Four rotating legs carry the corners of a 30 g walking toy, and one part should serve both sides; 400,000 a year. From the toy's middle plane, the wall ends at 10.0 mm, a 15-tooth gear of module 0.98 and 20° drives the leg from 12.3 to 15.0 mm at 11.32 mm centres and at 15:8, and the 2.0 mm axle, with a flat 0.6 mm from its axis from 10.6 mm on, ends at 18.0 mm. Three shoes sit at 120° from 16.4 mm outward, their mouths 10 mm from the axle, each with a keyhole socket 3.5 mm deep for a 2.3 mm pin centred at 18.45 mm and a 1.4 mm key inboard. With the flats facing rearward, one left shoe points down, one right shoe up, and one left tooth 12° above rearward. Pushed on by hand, it carries up to 3.7 mN·m and stays inside 22.9 mm.

Pinion, hub and three spokes become one ABS moulding, drawn along the axle.

The bore's flat lies square to the first spoke. Turned round for the other end of the axle, the same piece then stands half a turn on, which is what the gait asks.

The ratio gives 8 teeth. They run from 11.4 to 16.4 mm, so the driving gear keeps its full face whatever the end play, and their roots are rounded by 0.35 mm against cracking. A 4.2 mm hub runs on inward and stops 0.25 mm from the wall.

A spoke about 2.4 mm wide and 3.3 mm thick sees 3.7/(3.3 × 2.4²/6) = 1.2 MPa from the drive, so handling sets its size. Its keyhole tip is 2.9 mm long; the shoe seats on the spoke's shoulder, and the moulding gate's scar has 0.6 mm of room.

Over the last 3.5 mm of the bore, four crush ribs grip the axle. A 1 mm web stops it, and the hub ends at 22.3 mm.

The part in CadQuery (millimetres):

```python
"""Corner leg. Its flat lies square to the first spoke, so the same piece stands half a step on at the axle's other end."""

import math
import cadquery as cq


def polar(origin, length, angle):
    return (origin[0] + length * math.cos(math.radians(angle)), origin[1] + length * math.sin(math.radians(angle)))


PRESSURE_ANGLE = 20
COARSE = 0.98
LEG_TEETH = (8, COARSE, 0.1, 4.85, 2.7, 0.12)
NOSE, ROOT_R = 0.3, 0.35  # the coarse teeth have round tips of this height, and round roots against cracking
DRAFT = 1.0
LEAST_DRAFT = 0.6
SHAFT_D = 2.0
RUNNING_D = 2.15
FLAT_X, FLAT_Z = 0.6, 10.6  # the flat on each shaft end: from the axis, and where it starts outside the wall
KEY_PLAY, GRIP_L = 0.03, 3.5  # over a hub's flat, and the length of its four crush ribs: 30 N to push on
CRUSH = 0.1
CRUSH_RIB_W = 0.2
LEAD_IN = 0.3
END_PLAY = 0.25  # at each side
FLANK_Z = 10.0
PINION_Z = (11.4, 15.4)
AXLE_L = 36
HUB_D, HUB_HOLE_D, HUB_OVERHANG, HUB_CONE_L = 4.6, 2.4, 2.6, 1.0
CORNER_SPOKE_Z = 16.4
SPOKE_W, SPOKE_T, SPOKE_R = 2.4, 3.3, 10.0
TIP_D, TIP_L, TIP_Z, KEY_W = 2.3, 2.9, 2.05, 1.4
LEG_TOOTH_TURN = 12


def lean(height, angle=DRAFT):
    """How far a drafted wall moves over a height."""
    return abs(height) * math.tan(math.radians(angle))


def turned(profile, arc=360):
    """A solid of revolution about the Z axis, from (radius, z) points."""
    return cq.Workplane("XZ").polyline(profile).close().revolve(arc, (0, 0, 0), (0, 1, 0))


def post(d, tip, root, angle=DRAFT):
    """A drafted boss or core pin, d across at its tip."""
    return turned([(0, tip), (d / 2, tip), (d / 2 + lean(root - tip, angle), root), (0, root)])


def bore(d, start, end, lead=LEAD_IN):
    """A hole from start up to end with a lead-in at its start."""
    r = d / 2
    return turned([(0, start), (r + lead, start), (r, start + lead), (r, end), (0, end)])


def keyed_bore(mouth, floor, start=FLAT_Z + LEAD_IN, grip=GRIP_L):
    """A hole for a shaft's end. Its flat, from start on and toward +X, clocks the hub; over the last of it two crush ribs on the flat and two opposite grip the shaft."""
    out, flat = RUNNING_D / 2 + 0.1, FLAT_X + KEY_PLAY

    def ramp(crest, first):
        return [(out, first - 2 * (out - crest)), (out, floor), (crest, floor), (crest, first)]

    hole = bore(RUNNING_D, mouth, floor)
    hole = hole.cut(cq.Workplane("XZ").polyline(ramp(flat, start + 0.6)).close().extrude(out, both=True))
    arc = math.degrees(CRUSH_RIB_W / (SHAFT_D / 2))
    for side in (-1, 1):
        flat_rib = (
            cq.Workplane("XZ")
            .workplane(offset=side * 0.55)
            .polyline(ramp(FLAT_X - CRUSH / 2, floor - grip))
            .close()
            .extrude(CRUSH_RIB_W / 2, both=True)
        )
        round_rib = turned(ramp((SHAFT_D - CRUSH) / 2, floor - grip), arc)
        hole = hole.cut(flat_rib).cut(round_rib.rotate((0, 0, 0), (0, 0, 1), side * 135 - arc / 2))
    return hole


def half_tooth(teeth, radius, less=0.0):
    """Half the angle of an involute tooth at a radius, in degrees; under the base circle the flank is radial."""
    count, module, shift, _, _, thinning = teeth
    alpha = math.radians(PRESSURE_ANGLE)
    base = count * module / 2 * math.cos(alpha)
    rolled = math.acos(base / max(radius, base))
    at_pitch = (module * (math.pi / 2 + 2 * shift * math.tan(alpha)) - thinning) / (count * module)
    return math.degrees(at_pitch + math.tan(alpha) - alpha - math.tan(rolled) + rolled - less / base)


def gear_outline(teeth, z=0.0, turn=0.0, less=0.0):
    """Involute teeth, one centred on the angle turn; less draws the outline in, for draft."""
    count, module, _, tip, root, _ = teeth
    root, tip = root - less, tip - less
    foot = count * module / 2 * math.cos(math.radians(PRESSURE_ANGLE))
    shoulder = tip - NOSE
    middle = (foot + shoulder) / 2

    def flank(radius, side, index):
        return polar((0, 0), radius, turn + 360 * index / count + side * half_tooth(teeth, radius, less))

    outline = cq.Workplane("XY", origin=(0, 0, z)).moveTo(*flank(root, -1, 0))
    for k in range(count):
        if k:
            outline = outline.lineTo(*flank(root, -1, k))
        outline = (
            outline.lineTo(*flank(foot, -1, k))
            .threePointArc(flank(middle, -1, k), flank(shoulder, -1, k))
            .threePointArc(flank(tip, 0, k), flank(shoulder, 1, k))
            .threePointArc(flank(middle, 1, k), flank(foot, 1, k))
            .lineTo(*flank(root, 1, k))
        )
    face = cq.Face.makeFromWires(outline.close().val())
    roots = [v for v in face.Vertices() if math.hypot(v.X, v.Y) < root + 0.01]
    return face.fillet2D(ROOT_R, roots).outerWire()


def drafted_teeth(teeth, full, small, turn=0.0):
    """Teeth that taper from their full size at one z toward another."""
    sections = [gear_outline(teeth, full, turn), gear_outline(teeth, small, turn, lean(full - small, LEAST_DRAFT))]
    return cq.Workplane(obj=cq.Solid.makeLoft(sections, True))


def spoke_tip(inboard):
    """The keyhole of a spoke's tip: a pin, and a key toward the body that keeps the shoe from turning."""
    neck = TIP_Z - math.sqrt((TIP_D / 2) ** 2 - (KEY_W / 2) ** 2)
    return (
        cq.Workplane("XZ", origin=(0, -SPOKE_R, inboard))
        .moveTo(-KEY_W / 2, 0)
        .lineTo(KEY_W / 2, 0)
        .lineTo(KEY_W / 2, neck)
        .threePointArc((0, TIP_Z + TIP_D / 2), (-KEY_W / 2, neck))
        .close()
        .extrude(TIP_L)
    )


def spider(inboard, axle_end):
    """Three spokes, the first pointing down, and the hub from their inboard face outward."""
    foot = (SPOKE_W + 0.1) / 2
    top = foot - lean(SPOKE_T)
    spoke = (
        cq.Workplane("XZ", origin=(0, 0, inboard))
        .polyline([(-foot, 0), (foot, 0), (top, SPOKE_T), (-top, SPOKE_T)])
        .close()
        .extrude(SPOKE_R)
        .edges("|Y")
        .edges(">Z")
        .fillet(0.45)
        .union(spoke_tip(inboard))
        .faces("<Y")
        .edges()
        .chamfer(LEAD_IN)
    )
    end, r = inboard + SPOKE_T + HUB_OVERHANG, HUB_D / 2
    body = turned([(0, inboard), (r + 0.03, inboard), (r - 0.04, end - HUB_CONE_L), (r - 0.7, end), (0, end)])
    for k in range(3):
        body = body.union(spoke.rotate((0, 0, 0), (0, 0, 1), 120 * k))
    return body.cut(post(HUB_HOLE_D - 0.1, axle_end + 1, end))  # a web of 1 stops the axle


leg = (
    spider(CORNER_SPOKE_Z, AXLE_L / 2)
    .union(drafted_teeth(LEG_TEETH, CORNER_SPOKE_Z, PINION_Z[0], LEG_TOOTH_TURN))
    .union(post(HUB_D - 0.4, FLANK_Z + END_PLAY, PINION_Z[0], 3))
    .cut(keyed_bore(FLANK_Z + END_PLAY, AXLE_L / 2))
)

result = leg
```
